Two posts hold a solar panel above a rover's deck. Design the piece that stands one post on the deck.

- Deck: 2 mm sheet with M4 nuts fixed beneath it, at (±21, ±21) mm from the post's axis. The screws come from above.
- Post: 20 × 20 mm slotted aluminium extrusion, upright, its lower end 5 mm above the deck. A cross hole for M5 lies 10 mm above that end and opens into a slot that holds an M5 nut.
- Load: 20 N sideways, 180 mm above the deck.
- Snow, meltwater and −20 °C.
- The post must come out without disturbing the deck screws.
- 10 are needed a year.

The post needs a socket and the deck needs a flange, so I print both as one piece in PETG. The flange is 56 × 56 × 5 mm, with 4.5 mm holes over the deck's nuts.

The socket is 30 mm square outside and 20 mm deep. Its pocket is 20.3 mm wide, with a lead-in at the mouth, so the post slides in by hand and still stands straight. One M5 screw goes through a single wall, 15 mm above the deck, into the slot nut and on into the post's cross hole. It clamps and pins at once, and taking it out frees the post.

Printed on its sole, the foot needs no support, but bending then pulls its layers apart. The moment is 20 × 180 = 3.6 N m, and the socket's hollow section has 3,140 mm³ at its drains, so the layers see only 1.1 MPa.

Meltwater runs down the post's slots into the pocket. With the screw hole as its only outlet, it would stand 7 mm deep, and in frost the ice could lock the post in and split the socket. So each of the four walls has a drain in its middle, 4 mm square, which starts level with the pocket's floor and meets a slot. The printer bridges its flat top without support.

The model, in CadQuery:

```python
"""Panel foot."""

import cadquery as cq

CLEAR = {2.2: 2.5, 2.9: 3.2, 3: 3.4, 4: 4.5, 5: 5.5, 6: 6.6, 8: 9}  # clearance hole for each screw
BAR = 20
BAR_FIT = 0.3
SOCKET, FOOT_T = 30, 5
PANEL_FOOT, PANEL_FOOT_SCREW, PANEL_FOOT_H, PANEL_FOOT_PINCH = 56, 21, 25, 15
FOOT_DRAIN = 4  # square, in the middle of each wall, level with the pocket's floor


def bar_socket(body, z, mouth):
    """A pocket for the extrusion, with a lead-in at the end that is its mouth."""
    size = BAR + BAR_FIT
    pocket = cq.Workplane("XY", origin=(0, 0, z[0])).rect(size, size).extrude(z[1] - z[0])
    rim = cq.selectors.BoxSelector(
        (-size / 2 - 1, -size / 2 - 1, mouth - 0.1),
        (size / 2 + 1, size / 2 + 1, mouth + 0.1),
    )
    return body.cut(pocket).edges(rim).chamfer(0.8)


def make_panel_foot():
    plate = (
        cq.Workplane("XY")
        .rect(PANEL_FOOT, PANEL_FOOT)
        .extrude(FOOT_T)
        .edges("|Z")
        .fillet(3)
        .faces(">Z")
        .workplane()
        .rarray(2 * PANEL_FOOT_SCREW, 2 * PANEL_FOOT_SCREW, 2, 2)
        .hole(CLEAR[4])
    )
    socket = (
        cq.Workplane("XY", origin=(0, 0, FOOT_T))
        .rect(SOCKET, SOCKET)
        .extrude(PANEL_FOOT_H - FOOT_T)
        .edges("|Z")
        .fillet(1.5)
    )
    part = bar_socket(plate.union(socket), (FOOT_T, PANEL_FOOT_H), PANEL_FOOT_H)
    for x, y in ((SOCKET, FOOT_DRAIN), (FOOT_DRAIN, SOCKET)):
        part = part.cut(cq.Workplane("XY", origin=(0, 0, FOOT_T)).rect(x, y).extrude(FOOT_DRAIN))
    pinch = cq.Workplane("YZ", origin=(0, 0, PANEL_FOOT_PINCH)).circle(CLEAR[5] / 2).extrude(SOCKET)
    return part.cut(pinch)


result = make_panel_foot()
```
